When a robot is switched off, a small battery keeps its position counts. This part closes the battery hatch, and battery and circuit board come out with it. Positions are from the hatch's centre.

- Hatch: 64 × 102 mm opening, with M4 threads at (±24, ±58).
- Board: 52 × 44 mm, centred at (0, −25), with M3 fixings 21 and 17 mm from its centre. It stands 8 mm behind the cover's outer face.
- Battery holder: 54 mm wide, with M3 screws at (±22, 26).
- A neighbouring port's cap begins at x = −46.
- Light parts, no other load. Dust outside.
- 1,500 a year; changed by the customer's electrician.

Battery and board hang on the cover's inner side, so one piece comes away with both. It is laser-cut from 3.04 mm S235, tapped and painted. That thickness gives M3 a full diameter of thread, so the battery holder needs no nuts.

The cover is 80 × 132 mm with 6 mm corners. It laps the opening by 8 mm at the sides and 15 at the ends, where the four 4.5 mm screw holes lie. Its edge stays 6 mm clear of the neighbouring cap.

Four 4.2 mm holes take self-clinching standoffs for the board. They are pressed in once and can't turn when the board's screws are undone.

The model, in build123d:

```python
"""Battery cover."""

import math
from typing import NamedTuple
from build123d import *

SHEET = 3.04
PITCH = {3: 0.5, 4: 0.7, 5: 0.8, 6: 1, 8: 1.25, 10: 1.5, 12: 1.75, 20: 2.5}
TAP_DRILL = {3: 2.5, 4: 3.3, 5: 4.2, 6: 5, 8: 6.8, 10: 8.5, 12: 10.2, 20: 17.5}
CLEAR = {3: 3.4, 4: 4.5, 5: 5.5, 6: 6.6, 8: 9, 10: 11, 12: 13.5, 20: 22}
WAYS = {"+X": (1, 0, 0), "-X": (-1, 0, 0), "+Y": (0, 1, 0), "-Y": (0, -1, 0), "+Z": (0, 0, 1), "-Z": (0, 0, -1)}


def facing(way, x=0, y=0, z=0):
    """The plane of a face that looks this way."""
    return Plane((x, y, z), x_dir=(0, 1, 0) if "X" in way else (1, 0, 0), z_dir=WAYS[way])


def grid(xs, ys):
    return [(x, y) for x in xs for y in ys]


def both(v):
    return -v, v


class Holes(NamedTuple):
    """Like holes in one face. kind: plain, tapped or reamed; sunk: a counterbore's diameter and depth; fine: a pitch that isn't coarse; jig: of full size right down to a twist drill's cone."""

    face: Plane
    spots: list
    d: float
    depth: float
    kind: str = "plain"
    blind: bool = False
    sunk: tuple = None
    fine: float = 0
    jig: bool = False

    @property
    def pitch(self):
        return self.fine or PITCH.get(self.d, 0.5)

    @property
    def drilled(self):
        """Depth of the drill's full diameter."""
        spare = {"tapped": 2 * self.pitch, "reamed": 0 if self.jig else 2, "plain": 0}[self.kind]
        return self.depth + spare * self.blind

    @property
    def pilot(self):
        return {"tapped": self.d - self.fine if self.fine else TAP_DRILL.get(self.d), "reamed": self.d - 0.2, "plain": self.d}[self.kind]


def tapped(face, spots, size, depth, blind=True, fine=0):
    return Holes(face, spots, size, depth, "tapped", blind, fine=fine)


def outline(points, plane=Plane.XY, radius=0):
    """A sketch of one polygon, with rounded corners."""
    turning = sum(a[0] * b[1] - a[1] * b[0] for a, b in zip(points, [*points[1:], points[0]]))
    with BuildSketch(plane) as shape:
        Polygon(*(points if turning > 0 else points[::-1]), align=None)
        if radius:
            fillet(shape.vertices(), radius)
    return shape.sketch


def oblong(x0, x1, y0, y1, plane=Plane.XY, radius=0):
    return outline([(x0, y0), (x1, y0), (x1, y1), (x0, y1)], plane, radius)


def discs(d, spots=((0, 0),), plane=Plane.XY):
    with BuildSketch(plane) as shape:
        with Locations(*spots):
            Circle(d / 2)
    return shape.sketch


def spun(profile, plane=Plane.XY):
    """A solid of (radius, z) points about the plane's normal."""
    with BuildPart() as solid:
        revolve(outline(profile, Plane.XZ), Axis.Z)
    return plane.location * solid.part


def drill(*patterns):
    for holes in patterns:
        mouth = [(holes.sunk[0] / 2, 0), (holes.sunk[0] / 2, -holes.sunk[1]), (holes.d / 2, -holes.sunk[1])] if holes.sunk else [(holes.d / 2, 0)]
        point = holes.pilot / 2 * math.tan(math.radians(31 if holes.jig else 20))
        foot = [(holes.pilot / 2, -holes.depth), (holes.pilot / 2, -holes.drilled), (0, -holes.drilled - point)] if holes.blind else [(0, -holes.depth)]
        hole = spun([(0, 0), *mouth, (holes.d / 2, -holes.depth), *dict.fromkeys(foot)])
        with Locations(*(holes.face.location * Pos(spot) for spot in holes.spots)):
            add(hole, mode=Mode.SUBTRACT)


def flat_piece(sketch, thickness, *patterns):
    with BuildPart() as piece:
        extrude(sketch, thickness)
        drill(*patterns)
    return piece.part


BATTERY_SPOTS = [(-22, 0), (22, 0)]
HATCH_SPOTS, BOARD_SPOTS = grid(both(24), both(58)), grid(both(21), both(17))
BOARD_AT = (0, -25)
BATTERY_AT = (0, 26)
STANDOFF_SPOTS = [(x + BOARD_AT[0], y + BOARD_AT[1]) for x, y in BOARD_SPOTS]
HATCH_BATTERY_TAPS = tapped(facing("+Z", *BATTERY_AT, SHEET), BATTERY_SPOTS, 3, SHEET, False)
HATCH_STANDOFF_HOLES = Holes(Plane.XY.offset(SHEET), STANDOFF_SPOTS, 4.2, SHEET)


def battery_cover_outline():
    return oblong(-40, 40, -66, 66, radius=6) - discs(CLEAR[4], HATCH_SPOTS)


result = flat_piece(battery_cover_outline(), SHEET, HATCH_BATTERY_TAPS, HATCH_STANDOFF_HOLES)
```
